Chips of 0.5 mm and larger must not follow the shaft into our ball nut, and grease should stay inside. Design the ring that closes each end: two per screw, 4,000 a year, the same part at both ends.

Everything is measured from the nut's end face. The seat is a 21 mm bore, 5 mm deep, with a 0.8 mm corner radius. An M3 set screw comes in radially at 2.5 mm and must keep the ring from turning or leaving.

The shaft turns at up to 1,000 rev/min and the ring must not drag on it. Its crest is 15.6 mm across. The groove is right hand, lead 4 mm, with a 13.6 mm root: two R1.25 arcs, centres ±0.035 mm at radius 8.04, blended R0.4 into the crest. At the set screw's angle the groove's middle lies 2.0 mm in. Expect oil and coolant mist.

A plain ring would leave the groove open as a tunnel for chips. This one has a rib that fills the groove, with a 0.2 mm gap there and over the crest, so nothing rubs as long as the ring keeps its size.

It is moulded in POM. The rib covers 340°, less than a full turn, so two cores can meet on its crest and the mould opens without unscrewing.

PA6 is the wrong plastic for coolant mist. Soaked, it grows by 2 to 3%, which is 0.4 to 0.6 mm on the ring's diameter, and the seat leaves only 0.15 mm: the ring would jam there, and the 0.2 mm gap to the shaft could not be relied on. POM grows by less than 0.5%, or 0.1 mm, so the ring still has 0.05 mm to spare in its seat.

The ring is 20.85 mm across and 4.9 mm long. Its 0.5 mm chamfers touch the seat's corner radius about 0.03 mm before the ring reaches the floor, and the spare 0.1 mm of length covers that.

A closed dimple, 3.2 mm wide and 0.8 mm deep, takes the set screw's tip and holds the ring both ways, with 1.6 mm of wall left beneath. It also sets the rib's angle to the groove. With all the ring's looseness on one side the gap grows to 0.33 mm, still under the 0.5 mm chip.

The part in CadQuery (millimetres):

```python
"""Wiper. Origin: its centre; +X points out of the nut, and the dimple is on top."""

import cadquery as cq

LEAD, BALL_CIRCLE_D = 4, 16
FLANK_R, ARCH_OFFSET, ARCH_RISE = 1.25, 0.035, 0.04  # the shaft's gothic arch: its arcs' radius, and how far their centres lie off its middle and above the ball circle
SHAFT_D = 15.6
CREST_R, CREST_RISE = 0.4, 0.05  # the blend begins above the balls' track and runs out just above the crest
NUT_L = 44
STEP_L = 5
SET_X = 2.5
POCKET_X = 20
WIPER_D, WIPER_EDGE = 20.85, 0.5  # in POM: PA6 would swell in coolant mist and jam in the seat
WIPER_L, WIPER_GAP = 4.9, 0.2  # it clears the shaft's crest and groove by the gap
DIMPLE_D, DIMPLE_DEPTH = 3.2, 0.8  # the set screw's tip stands in it: the ring can neither turn nor slide out
RIB_ANGLE = 340  # under one turn, so that the mould opens without unscrewing
PITCH_R = BALL_CIRCLE_D / 2
GROOVE_X = (POCKET_X + LEAD / 2) % LEAD  # the nut's groove passes over the top here
WIPER_X = STEP_L - WIPER_L / 2
DIMPLE_AT = (WIPER_X - SET_X, 0, WIPER_D / 2 - DIMPLE_DEPTH)
RIB_PHASE = (NUT_L - WIPER_X - GROOVE_X) * 360 / LEAD % 360  # from the dimple to the middle of the rib
AXIS = cq.Plane(origin=(0, 0, 0), xDir=(0, 0, 1), normal=(1, 0, 0))


def screw(angle):
    """A move along the helix."""
    return cq.Location((LEAD * angle / 360, 0, 0), (1, 0, 0), angle)


def wind(section, start, end):
    """A section in the XZ plane, swept along the helix between two angles."""
    path = cq.Wire.makeHelix(LEAD, LEAD * (end - start) / 360, PITCH_R).moved(AXIS.location)
    return cq.Solid.sweep(section, [], path, True, True).moved(screw(start))


def groove_section():
    """The gothic arch; on the shaft it blends into the crests."""
    centre_r = PITCH_R + ARCH_RISE
    blend_r = SHAFT_D / 2 + CREST_RISE
    section = (
        cq.Sketch()
        .push([(ARCH_OFFSET, centre_r)])
        .circle(FLANK_R)
        .reset()
        .push([(-ARCH_OFFSET, centre_r)])
        .circle(FLANK_R, mode="i")
        .reset()
        .push([(0, blend_r + 0.75 * FLANK_R)])
        .rect(0.95 * LEAD, 1.5 * FLANK_R)
        .reset()
        .clean()
        .vertices(cq.selectors.BoxSelector((-FLANK_R, blend_r - 0.01, -1), (FLANK_R, blend_r + 0.01, 1)))
        .fillet(CREST_R)
        .reset()
    )
    return section.wires().val().moved(cq.Plane.named("XZ").location)


rib = wind(groove_section().offset2D(-WIPER_GAP)[0], -RIB_ANGLE / 2, RIB_ANGLE / 2)
rib = rib.moved(cq.Location((0, 0, 0), (1, 0, 0), RIB_PHASE))

dimple = cq.Workplane("XY", origin=DIMPLE_AT).circle(DIMPLE_D / 2).extrude(WIPER_D)

wiper = (
    cq.Workplane(AXIS)
    .workplane(offset=-WIPER_L / 2)
    .circle(WIPER_D / 2)
    .circle(SHAFT_D / 2 + WIPER_GAP)
    .extrude(WIPER_L)
    .edges(cq.selectors.RadiusNthSelector(-1))
    .chamfer(WIPER_EDGE)
    .union(cq.Workplane(obj=rib))
    .intersect(cq.Workplane("XY").box(WIPER_L, 2 * WIPER_D, 2 * WIPER_D))
    .cut(dimple)
)

result = wiper
```
